A fixed knuckle for the lamp hatch on top of a bench instrument; two are used, one each side of a loose centre sleeve.

- Datum: the hood's flat top, 1.2 mm steel sheet. The hinge axis lies 8 mm above it.
- A 5 mm steel pin, pressed into the hatch, turns in the block through 100°.
- Along the pin there are 32.6 mm between the sleeve's end and the hatch's ear.
- The hatch's edge stands 7.5 mm in front of the axis when shut and swings round it.
- Fixing is from under the hood, through two 3.4 mm holes 18 mm apart, below the axis, with M3 x 6 screws.
- Load: the hatch weighs about 0.1 kg.
- Dry indoor use, in view. 800 a year.

The load is only about 1 N, so access and swing room settle the shape. The block is milled from 6061 bar, which takes threads directly and needs no coating indoors.

It is 32 mm long, leaving 0.6 mm of end play in the gap. The section is 12 mm wide with a flat foot and a round top of 6 mm radius about the pin. The hatch's edge, 7.5 mm from the axis, can therefore swing past it. The bore is 5.1 mm, a running fit on the 5 mm pin.

Two M3 holes enter from the foot, 18 mm apart. After 1.2 mm of sheet, the screws reach 4.8 mm into the block. The bore begins at 8 - 2.55 = 5.45 mm, so the screw ends stay 0.65 mm short of it and cannot rub on the pin.

CAD program (build123d, mm):

```python
"""Hinge block."""

from build123d import *

HINGE_Z = 8
BARREL = 12
BLOCK_L = 32
HINGE_BORE = 5.1
BLOCK_HOLES = [Pos(x, 0, 0) * Rot(180, 0, 0) for x in (-9, 9)]


def drill(places, d, depth=10):
    with Locations(*places):
        Hole(d / 2, depth)


with BuildPart() as block:
    with BuildSketch(Plane.YZ):
        Rectangle(BARREL, HINGE_Z, align=(Align.CENTER, Align.MIN))
        with Locations((0, HINGE_Z)):
            Circle(BARREL / 2)
            Circle(HINGE_BORE / 2, mode=Mode.SUBTRACT)
    extrude(amount=BLOCK_L / 2, both=True)
    drill(BLOCK_HOLES, 3, HINGE_Z)

result = block.part
```
